Please design the see-through cover that keeps fingers off the bit of a router table. It hangs on the front of the fence, over the gap where the bit stands.

Heights are from the table, widths from the middle of the gap. Each half of the fence has a T-track 83 mm up, in which an M6 bolt with a 13 mm square head slides sideways. The halves can be opened until their ends are 39.5 mm from the middle, and the heads must still lie wholly in the tracks. An 18 mm washer and a hand knob clamp the cover on each bolt.

The cover's lower edge must set anywhere from 5 to 50 mm up, without tools. It must cover a 50 mm bit whose axis is in line with the fence's front. The fence is 153 high. 10,000 a year.

Clear and tough points to polycarbonate, injection moulded in a polished tool with walls of about 4 mm.

The bolts have to stay 39.5 + 6.5 = 46 mm from the middle, so the two upright slots are 92 apart in a back plate 125 wide and 93 high, of which the lowest 11 is an apron only 95 wide. The slots are 7 mm wide with 56 mm between end centres. On 6 mm bolts that gives 57 mm of travel, and the lower edge sets from 0.5 to 57.5 mm above the table.

A visor stands out from the lower part of the plate. Its edge is an arc of 48 mm radius reaching 31 mm from the fence, so it passes 6 mm beyond the front of a 50 mm bit. A bit that stands out more than 31 mm is not fully covered. The visor thins slightly towards its edge as draft.

CAD program (CadQuery, mm):

```python
"""Guard. Lies on its back; origin in the middle, level with the lower edge of the slotted ears."""

from math import radians, sqrt, tan
import cadquery as cq

DRAFT = 1
GUARD_W = 125
GUARD_H = 82
GUARD_T = 4
GUARD_R = 15
SLOT_X, SLOT_W, SLOT_LOW, SLOT_HIGH = 46, 7, 15, 71
APRON_W, APRON_H, APRON_R = 95, 11, 3
VISOR_R, VISOR_REACH, VISOR_UP, VISOR_DRAFT = 48, 31, 0.5, 0.6


def slope(height, angle=DRAFT):
    return height * tan(radians(angle))


low, lean = VISOR_UP - APRON_H, slope(VISOR_REACH, VISOR_DRAFT)
high = low + GUARD_T

visor = (
    cq.Workplane("YZ", origin=(-VISOR_R, 0, 0))
    .polyline([(low, 0), (high + GUARD_T, 0), (high + GUARD_T, GUARD_T), (high, GUARD_T),
               (high - lean, VISOR_REACH), (low + lean, VISOR_REACH)])
    .close()
    .extrude(2 * VISOR_R)
    .edges(cq.selectors.NearestToPointSelector((0, high, GUARD_T)))
    .fillet(GUARD_T / 3)
)
visor = visor.intersect(
    cq.Workplane("XZ", origin=(0, GUARD_H / 2, VISOR_REACH - VISOR_R))
    .circle(VISOR_R)
    .extrude(GUARD_H)
)

# The fillet in the neck touches the apron's side and the round corner of the ear
side, apron = GUARD_W / 2, APRON_W / 2
ear_x = side - GUARD_R
neck_x = apron + APRON_R
neck_y = GUARD_R - sqrt((GUARD_R + APRON_R) ** 2 - (neck_x - ear_x) ** 2)
share = GUARD_R / (GUARD_R + APRON_R)
meet_x = ear_x + share * (neck_x - ear_x)
meet_y = GUARD_R + share * (neck_y - GUARD_R)

plate = (
    cq.Workplane("XY")
    .moveTo(APRON_R - apron, -APRON_H)
    .lineTo(apron - APRON_R, -APRON_H)
    .tangentArcPoint((apron, APRON_R - APRON_H), relative=False)
    .lineTo(apron, neck_y)
    .tangentArcPoint((meet_x, meet_y), relative=False)
    .tangentArcPoint((side, GUARD_R), relative=False)
    .lineTo(side, GUARD_H - GUARD_R)
    .tangentArcPoint((ear_x, GUARD_H), relative=False)
    .lineTo(-ear_x, GUARD_H)
    .tangentArcPoint((-side, GUARD_H - GUARD_R), relative=False)
    .lineTo(-side, GUARD_R)
    .tangentArcPoint((-meet_x, meet_y), relative=False)
    .tangentArcPoint((-apron, neck_y), relative=False)
    .lineTo(-apron, APRON_R - APRON_H)
    .tangentArcPoint((APRON_R - apron, -APRON_H), relative=False)
    .close()
    .extrude(GUARD_T, taper=DRAFT)
)

slots = (
    cq.Workplane("XY")
    .pushPoints([(i * SLOT_X, (SLOT_LOW + SLOT_HIGH) / 2) for i in (-1, 1)])
    .slot2D(SLOT_HIGH - SLOT_LOW + SLOT_W, SLOT_W, 90)
    .extrude(GUARD_T, taper=-DRAFT)
)

result = plate.union(visor).cut(slots)
```
